Four push buttons stand in an upright row on the front of a drilling machine's head, and this part backs them so that the operator sees one group. From the stop button's centre, start lies 53 mm, arm down 94 mm and arm up 135 mm higher; the necks are 22 mm across, the stop button's bezel 46 mm and the others 29 mm, and all four clamp the part on a flat 2 mm face plate, behind which a cast cover has a window 34 mm wide from 18 mm below the stop button to 18 mm above the top one. A screw head of 9.5 mm sits on the face plate 26 mm to the right of the row and 169 mm above the stop button; coolant and iron dust reach the surface, and 300 parts are needed a year.

The largest bezel sets the width: 48 mm shows 1 mm on either side of the stop button's 46 mm. The face plate behind carries the push of the fingers, so 1 mm sheet is enough. I cut it by laser from aluminium and anodise it, since it is wetted by coolant and would rust in bare steel.

The four holes are 22.5 mm for the 22 mm necks. Two holes for M3 screws lie 33 mm below and 167 mm above the stop button. Both are beyond the ends of the window, so the screws find iron behind the face plate.

The plate is 214 mm long, and its corners have a radius of 22 mm. A square corner at the upper right would run under the neighbouring screw head, which begins 21 mm from the row while the plate's edge is at 24 mm. The rounded corner passes it with more than 2 mm to spare.

The part in build123d (millimetres):

```python
"""Button plate. The origin is the middle of its back, 67 mm above the stop button's centre; y points up, z toward the operator.
BUTTON_PLATE and BUTTONS are places on the head's front, from the spindle's axis and the head's underside."""

from collections import namedtuple
from build123d import *

CUT = Mode.SUBTRACT
CLEAR = {3: 3.4, 4: 4.5, 5: 5.5, 6: 6.6, 8: 9, 10: 11, 12: 13.5, 16: 17.5, 20: 22, 24: 25}
COUNTERBORE = {4: 8, 5: 10, 6: 11, 8: 15, 10: 18, 12: 20, 16: 26, 20: 33}
BUTTON_HOLE = 22.5
Screws = namedtuple("Screws", "d length places")
SHEET = 2
LABEL = 1
BUTTON_X, BUTTON_PLATE_SIZE = 215, (48, 214)
BUTTON_PLATE, BUTTON_PLATE_SCREWS = Pos(BUTTON_X, 151, SHEET), Screws(3, 8, [Pos(0, y, LABEL) for y in (-100, 100)])
BUTTONS = [Pos(BUTTON_X, z, SHEET + LABEL) for z in (219, 178, 137, 84)]  # arm up, arm down, start, stop


def outline(points, plane=Plane.XY, r=0):
    with BuildSketch(plane) as sketch:
        Polygon(*points, align=None)
        if r:
            fillet(sketch.vertices(), r)
    return sketch.sketch


def prism(points, plane, start, end, mode=Mode.ADD, r=0):
    extrude(outline(points, plane.offset(start), r), end - start, dir=plane.z_dir, mode=mode)


def corners(u0, u1, v0, v1):
    return [(u0, v0), (u1, v0), (u1, v1), (u0, v1)]


def block(x0, x1, y0, y1, z0, z1, mode=Mode.ADD, r=0, on=Location()):
    """A box between planes; r rounds its edges along z."""
    prism(corners(x0, x1, y0, y1), Plane(on), z0, z1, mode, r)


def pad(width, height, z0, z1, mode=Mode.ADD, r=0, on=Location()):
    block(-width / 2, width / 2, -height / 2, height / 2, z0, z1, mode, r, on)


def boss(d, z0, z1, *places, mode=Mode.ADD):
    """A cylinder from z0 to z1 of each place."""
    with Locations(*(place * Pos(0, 0, (z0 + z1) / 2) for place in places or [Location()])):
        Cylinder(d / 2, abs(z1 - z0), mode=mode)


def bore(d, z0, z1, *places):
    boss(d, z0, z1, *places, mode=CUT)


def drilled(screws, on=Location(), sunk=0):
    """Clearance holes for the screws, with counterbores where their heads are sunk."""
    places = [on * place for place in screws.places]
    bore(CLEAR[screws.d], -screws.length, 0, *places)
    if sunk:
        bore(COUNTERBORE[screws.d], 0, sunk, *places)


with BuildPart() as part:
    pad(*BUTTON_PLATE_SIZE, 0, LABEL, r=22)
    bore(BUTTON_HOLE, -LABEL, 0, *(BUTTON_PLATE.inverse() * place for place in BUTTONS))
    drilled(BUTTON_PLATE_SCREWS)

result = part.part
```
